Design the housing for the focusing lens of a laser marker. It hangs from the scanner block through a 65 mm hole in the head's floor, 9.5 thick.

The block's underside is the datum. It has an M52 x 1 thread, 7 deep. Three lenses, 44, 58 and 58 mm across, are stacked with spacers from the top down. The upper lens's top rim belongs 5.5 above the datum, and each lens may be covered by 1.5 at its rim. The first 8.2 of the stack are 44 wide, the rest 58. The last lens's lower seat lies 26.1 below that top rim. Two rings follow, M60 x 0.75 and 4 high each: one holds the lenses, the other a window that is changed in service.

Lenses and window weigh 120 g. They must share one axis. Fume rises from the work, and stray laser light, of 1064 nm, strikes the inside. 2,000 machines a year, one each.

Three lenses on one axis call for a turned part. Both bores, the lip for the upper lens and the rings' thread are cut in one chucking of 6061, so they are concentric. Black anodising keeps stray light down only if its black is inorganic, such as nickel or cobalt sulphide, and the drawing must ask for that: the usual organic dyes look black, but reflect much of the light at 1064 nm.

The lenses go in from below. The 44.1 bore ends at a lip with a 41 mm opening, which holds the upper lens by its rim, 5.5 above the shoulder. The 58.1 bore takes the other two. The stack with both rings is 34.1 long, so the barrel reaches 29 below the shoulder, and the last ring ends 0.4 inside the mouth, protected from knocks.

Outside it is 64, which passes the floor's 65 hole and leaves 2 mm of wall round the M60 thread. The step to the M52 thread forms a shoulder that seats on the block and sets lens height and squareness.

Both threads end in 2 mm reliefs. Without the outer one, the thread's run-out would keep the shoulder off the block.

The part in CadQuery (millimetres):

```python
"""Lens barrel. Heights count up from its mouth; the shoulder, which seats on the block's underside, is at z = 29."""

import cadquery as cq

FLOOR_T = 9.5
LENS_D, LENS_OUT = 64, 19.5
LENS_SHOULDER = LENS_OUT + FLOOR_T
LENS_THREAD, LENS_THREAD_L = 52, 7  # M52 x 1
RING_THREAD = 60
RING_THREAD_L = 8
LENS_LAND = 1.5  # how far a lens's seats reach in from the rim
LENS_PLAY = 0.1
LENS_CHAMFER = 0.5
RELIEF_L, RELIEF_OUTSIDE, RELIEF_INSIDE = 2, 1.5, 0.4  # thread reliefs, and what they take off or add to the diameter
UPPER_LENS_D = 44
LOWER_LENS_D = 58
LENS_SEAT, LENS_STEP = 34.5, 27  # the barrel's lip, and where its bore narrows


def clear_d(lens_d):
    return lens_d - 2 * LENS_LAND


def round_bar(d, z0, z1):
    """A cylinder on the z axis."""
    return cq.Workplane("XY", origin=(0, 0, z0)).circle(d / 2).extrude(z1 - z0)


def turned(profile):
    """A profile of (diameter, z) revolved about z."""
    return (
        cq.Workplane("XZ")
        .polyline([(d / 2, z) for d, z in profile])
        .close()
        .revolve(360, (0, 0, 0), (0, 1, 0))
    )


top, neck = LENS_SHOULDER + LENS_THREAD_L, LENS_THREAD - RELIEF_OUTSIDE
barrel = (
    turned([(0, 0), (LENS_D - 2 * LENS_CHAMFER, 0), (LENS_D, LENS_CHAMFER), (LENS_D, LENS_SHOULDER), (neck, LENS_SHOULDER), (neck, LENS_SHOULDER + RELIEF_L),
            (LENS_THREAD, LENS_SHOULDER + RELIEF_L), (LENS_THREAD, top - LENS_CHAMFER), (LENS_THREAD - 2 * LENS_CHAMFER, top), (0, top)])
    .cut(round_bar(clear_d(UPPER_LENS_D), 0, top))
    .cut(round_bar(UPPER_LENS_D + LENS_PLAY, 0, LENS_SEAT))
    .cut(round_bar(LOWER_LENS_D + LENS_PLAY, 0, LENS_STEP))
    .cut(round_bar(RING_THREAD, 0, RING_THREAD_L))
    .cut(round_bar(RING_THREAD + RELIEF_INSIDE, RING_THREAD_L, RING_THREAD_L + RELIEF_L))
)

result = barrel
```
